- Stiffens the inside corner of the steel angle bracket that carries a diesel engine's fuel filter. Each bracket has two, 33 mm to either side of its middle.
- From the inside corner, the bracket's floor reaches 60 mm out and its upright 162 mm up. Both are 76 mm wide and 4 mm thick; the bend's inside radius is 4 mm.
- Spanners must reach two M8 bolt heads on the floor, 44 mm out, and two M8 nuts on the upright, 145 mm up. All lie between the two gussets.
- The full filter weighs about 2 kg. Its axis is 64 mm behind the upright's inner face.
- The bracket rides on a three-cylinder four-stroke engine at 1,500 rpm, among oil and diesel drips.
- 3,000 a year.

The engine fires 1,500 / 60 x 3 / 2 = 37.5 times a second, and the filter on its upright must not swing in time with that. The bare upright bends easily: 76 x 4³ / 12 = 405 mm⁴. Just above the floor, one web of 3 mm sheet set on edge adds 3 x 56³ / 12 = 43,900 mm⁴. With two webs I estimate a first mode near 62 Hz, still to be tested.

The web runs 56 mm along the floor, 4 mm short of its edge. It climbs 120 mm and stops 25 mm below the centres of the filter's nuts, which leaves room for a spanner. The long edge slopes to save steel, not because the load fades: the filter's weight acts 64 mm behind the upright and bends it equally from the floor to the nuts. The bare strip above the webs is strong enough for that, as 2 x 9.81 x 64 = 1,260 N mm on 76 x 4² / 6 = 203 mm³ gives 6 MPa. It is still the softest place, and the test of the first mode must show how much it gives.

The inner corner is cut off by 6 x 6 mm to clear the bend. Both tips end 6 mm blunt, as a sharp point would burn away in welding. It is a flat laser-cut piece of S235, which welds readily to the bracket.

CAD program (FreeCAD, mm):

```python
"""Filter gusset."""

import FreeCAD as App
import Part
from FreeCAD import Vector

PLATE = 3
FILTER_GUSSET = (56, 120)
GUSSET_TOE = 6


def bracket_web(reach, high):
    """A web for the inside of a bracket's bend, from the corner of its two faces."""
    outline = [
        (GUSSET_TOE, 0),
        (reach, 0),
        (reach, GUSSET_TOE),
        (GUSSET_TOE, high),
        (0, high),
        (0, GUSSET_TOE),
    ]
    points = [Vector(x, -PLATE / 2, z) for x, z in outline]
    profile = Part.Face(Part.makePolygon(points + points[:1]))
    return profile.extrude(Vector(0, PLATE, 0))


result = bracket_web(*FILTER_GUSSET)
Part.show(result)
```
